Bottom lid for a drone battery. The case is 50 × 154 mm outside with 1.4 mm walls, and the lid lies inside them, flush with the underside (z = 0).

Six 2.2 mm tapping screws go up into bosses that end at z = 4.2, at x = ±20.6 and y = 0, ±72.8. Above the lid lies a foam pad 32 × 137 mm, squeezed from 4 to 3 mm, then 0.3 mm metal links, then the cells, which start at z = 4.9 and reach x = ±21.8. With its fittings the stack weighs about 0.9 kg, and the lid carries it whenever the pack is in the hand.

The pack slides sideways on to its dock over four lips, 1.8 mm wide and 0.6 mm high, at y = ±26.8 and ±34.2. Only the case may catch on them. 200 a year.

Between the end screws lies a long thin plate with 0.9 kg and a squeezed pad on it. The pad leaves only 1.6 mm of thickness, so the stiffness has to come from the edges. A rim 1.2 mm thick and 11 mm high runs from screw to screw along both sides, in the gap between cells and wall, 0.4 mm clear of the cells.

The plate is 46.8 × 150.8 mm, 0.2 mm free of the case all round. At each screw it thickens to 4.2 mm to meet the boss. The heads sit in 1.6 mm deep recesses, which leaves 2.6 mm of plastic under them. The pan heads are 1.8 mm high, so they stand 0.2 mm proud of the underside; the dock has nothing there for them to catch on.

Four tracks cross the underside, 3.2 mm wide and 0.8 mm deep, so the dock's lips pass 0.2 mm clear of the lid.

It is printed in PA12 powder: tough enough for handling, and free of tooling for 200 a year.

The model, in build123d:

```python
"""Battery lid. Carries the cells when the pack is off its dock; a rim runs from screw to screw. The dock's lips run in four tracks, so only the case clicks over them."""

from build123d import *

CUT, KEEP = Mode.SUBTRACT, Mode.INTERSECT
Z = Vector(0, 0, 1)
SIDES = (1, -1)
TAPPING_CLEAR = 2.6
PLAY = 0.2  # a side, round printed pieces
FLOAT = 0.7  # a side, round the dock's lips
PACK = (50, 154, 80)
PACK_WALL = 1.4
LID_T, LID_BOSS, LID_SCREW, LID_RIM = 1.6, 4.2, (20.6, 72.8), (1.2, 11)
TIE_Y = 30.5
TIE_W = 4.8
TIE_LANE = TIE_W + 0.8
DOCK_RIB, DOCK_LIP = (1.8, 5, 12), (2.4, 0.6)  # the dock's ribs, one on each side of two cable ties: thickness, depth behind and below; the lip at each rib's end: reach past the case, height
BOSS = {2: 6.4, 2.5: 7.4, 3: 9}


def round_bar(starts, way, d, length, mode=Mode.ADD):
    """Round bosses or holes, from each start along a direction."""
    with Locations(*[Plane(start, z_dir=way).location for start in starts]):
        return Cylinder(d / 2, length, align=(Align.CENTER, Align.CENTER, Align.MIN), mode=mode)


def bore(starts, way, d, length):
    return round_bar(starts, way, d, length, CUT)


def lid_screws(z):
    return [(a * LID_SCREW[0], b * LID_SCREW[1], z) for a in SIDES for b in (1, 0, -1)]


width, length = [size - 2 * (PACK_WALL + PLAY) for size in PACK[:2]]
gap = BOSS[2] / 2 + 2 * PLAY
with BuildPart() as lid:
    with BuildSketch():
        Rectangle(width, length)
    extrude(amount=LID_T)
    with BuildSketch():
        with GridLocations(width - LID_RIM[0], LID_SCREW[1], 2, 2):
            Rectangle(LID_RIM[0], LID_SCREW[1] - 2 * gap)
    extrude(amount=LID_RIM[1])
    with BuildSketch():
        with Locations(*lid_screws(0)):
            Rectangle(width - 2 * LID_SCREW[0], 2 * gap)
        Rectangle(width, length, mode=KEEP)
    extrude(amount=LID_BOSS)
    bore(lid_screws(0), Z, TAPPING_CLEAR, LID_BOSS)
    bore(lid_screws(0), Z, 4.5, LID_T)
    with BuildSketch():
        with GridLocations(0, 2 * TIE_Y, 1, 2), GridLocations(0, TIE_LANE + DOCK_RIB[0], 1, 2):
            Rectangle(width, DOCK_RIB[0] + 2 * FLOAT)
    extrude(amount=DOCK_LIP[1] + PLAY, mode=CUT)

result = lid.part
```
